Nurses steer a heavy medical cart by a grip across its rear. Two ears of an 8 mm plate carry it, with M5 screws from below at 192 mm each side of the middle; the screws stand 8 mm out of the ears. White side shells leave 436 mm between them, and the grip mustn't rise more than 17 mm over the ears, where the shell ends. The deck's edge lies 62 mm ahead of the screw line on one cart and 87 mm on the other, and gloved fingers must fit between. The shells' upper rear corners are rounded: on the tighter cart to 28 mm, from 11 mm ahead of the screw line, and on the other to 32 mm, from 6 mm ahead. Allow for a 220 N pull at the middle, and for daily disinfectant. 160 a year.

A straight bar does this job, so I saw it from 6061 aluminium, 25 × 16 mm with edges rounded to 6 mm for the hand. It is 435 mm long and fills the gap between the shells with 0.5 mm left at each end. Its 16 mm height stays 1 mm under the shell's top edge, but the shells' rounded corners leave up to 5 mm of the bar's ends bare on the tighter cart, and up to 2 mm on the other. Straight from the saw, these ends have sharp edges that can cut a glove or a finger, so I round them to 1 mm all round before the bar is coated.

With 25 mm of depth, 49 mm remain for fingers on the tighter cart. A 220 N pull at the middle of the 384 mm between screws gives 21 N m; on a section of about 1,670 mm³ that is 13 MPa, and 16 MPa on the 1,360 mm³ that the rounded edges leave.

Two M5 threads, 10 mm deep, enter from below, so the top has no holes to clean. Powder coat protects the surface.

The part in CadQuery (millimetres):

```python
"""Handle. The origin is the bar's middle, x runs across the cart and z up; the bar stands on the ears at z = -8."""

from math import radians, tan
import cadquery as cq

PITCH = {5: 0.8}
HALF_WIDTH = 242
RECESS = 24  # depth of each white side shell, inward from the cart's side
PANEL_X = HALF_WIDTH - RECESS
HANDLE = (25, 16, 6)
HANDLE_SCREW_X = 192
HANDLE_END_R = 1  # the shells' rounded corners leave part of the sawn ends bare


def tapped_hole(at, d, depth):
    """A blind tapped hole, upward from at: the thread, the core drilled beyond it and the drill's point."""
    core = d - PITCH[d]
    drilled = depth + 1.6 * PITCH[d]
    point = core / 2 / tan(radians(59))
    return (
        cq.Workplane("XZ", origin=at)
        .polyline([(0, 0), (d / 2, 0), (d / 2, depth), (core / 2, depth), (core / 2, drilled), (0, drilled + point)])
        .close()
        .revolve(360, (0, 0), (0, 1))
    )


HANDLE_HALF = PANEL_X - 0.5

part = (
    cq.Workplane("XY")
    .box(2 * HANDLE_HALF, HANDLE[0], HANDLE[1])
    .edges("|X")
    .fillet(HANDLE[2])
    .faces("<X or >X")
    .edges()
    .fillet(HANDLE_END_R)
)
for s in (-1, 1):
    part = part.cut(tapped_hole((s * HANDLE_SCREW_X, 0, -HANDLE[1] / 2), 5, 10))

result = part
```
